Two rockers link the sealing jaws of a packing machine, so that both close together. Each turns on a post on the deck. A third, identical post hangs under the deck and keeps the gearmotor from turning. Heights count from the deck's face.

- The deck is 8 mm thick, with a 10.2 mm hole, open on both sides.
- The rocker's plain bush has a 12 mm bore and sits from 36 to 46 mm. It swings 80° and must lift off for repair.
- Design load, as the jaws reach their stops: 2 × (1160 / 2 + 63) = 1286 N sideways, acting at 50 mm because the links lie above the rocker.
- A connecting rod sweeps past 17 mm from the post's axis, between 23 and 33 mm.
- Under the deck, a rubber bush of 12 mm bore sits from 37 to 47 mm and pushes with 28 N m / 0.1 m = 280 N.
- 1500 posts a year.

The load acts 50 mm above the deck, so the post must not tip: 1286 N × 50 mm is 64.3 N m. A body of 24 mm stands on the deck with its full face, and an M10 stud pulls it down from below. Round the 10.2 mm hole that face has 371 mm² and a section modulus of 1313 mm³. To keep it pressed down all round, the stud needs a preload of 64,300 N mm × 371 / 1313 = 18.2 kN. That takes 0.2 × 18.2 kN × 10 mm = 36 N m at the nut, on top of a lock nut's own drag. Friction then holds 2.7 kN sideways at a coefficient of 0.15, against the 1286 N. In the 8 mm neck at the thread's end the preload is 361 N/mm², or about 480 with the twist of tightening. The body still clears the connecting rod by 5 mm.

The journal is 11.95 mm, ground to run in the 12 mm bush. At its shoulder the lever is 14 mm, and 18 N m on 167 mm³ gives 107 N/mm². I turn the post from quenched and tempered 42CrMo4, which yields at 750 N/mm² in this size and carries both.

The shoulder at 36 mm carries the rocker. An E-clip in a groove at 46.2 mm keeps it on with 0.2 mm of play, and comes off sideways with a screwdriver. Two flats, 21 mm across, hold the post while its nut is tightened.

The part in build123d (millimetres):

```python
"""Rocker post."""

from build123d import *

SIDES = (-1, 1)
PLAY = 0.05
END_PLAY = 0.2
PLATE_T = 8
DECK_Z = 376
DECK_TOP = DECK_Z + PLATE_T
POST_STUD, RELIEF = 22, 3  # RELIEF: the groove at a thread's end
LINK_Z = 430
ROCKER_T = 10
CUT = Mode.SUBTRACT


def outline(plane, points, radius=0):
    with BuildSketch(plane, mode=Mode.PRIVATE) as sketch:
        Polygon(*points, align=None)
        if radius:
            fillet(sketch.vertices(), radius)
    return sketch.sketch


def block(x0, x1, y0, y1, z0, z1, mode=Mode.ADD):
    with Locations(((x0 + x1) / 2, (y0 + y1) / 2, (z0 + z1) / 2)):
        Box(abs(x1 - x0), abs(y1 - y0), abs(z1 - z0), mode=mode)


def turned(*profile, mode=Mode.ADD):
    """Revolves (radius, z) points about z."""
    revolve(outline(Plane.XZ, profile), Axis.Z, mode=mode)


def stepped(z0, *steps, lead=0.5):
    """A shaft along z from z0, through steps of (diameter, end), chamfered at both ends."""
    starts = [z0] + [z for _, z in steps]
    flank = [p for (d, z), start in zip(steps, starts) for p in ((d / 2, start), (d / 2, z))]
    (r0, _), (r1, z1) = flank[0], flank[-1]
    turned((0, z0), (r0 - lead, z0), (r0, z0 + lead), *flank[1:-1], (r1, z1 - lead), (r1 - lead, z1), (0, z1))


def spanner_flats(size, z0, z1):
    for s in SIDES:
        block(s * size / 2, s * size, -size, size, z0, z1, CUT)


def journal(d, z):
    """Steps of a pin whose load ends at z: its running face, the groove of the E-clip, and the end."""
    groove, width = {8: (6, 0.75), 12: (9, 1.15)}[d]
    return (d - PLAY, z + END_PLAY), (groove, z + END_PLAY + width), (d - PLAY, z + 4)


with BuildPart() as part:
    stepped(-POST_STUD, (10, -RELIEF), (8, 0), (24, LINK_Z - ROCKER_T - DECK_TOP), *journal(12, LINK_Z - DECK_TOP), lead=1)
    spanner_flats(21, 3, 11)

result = part.part
```
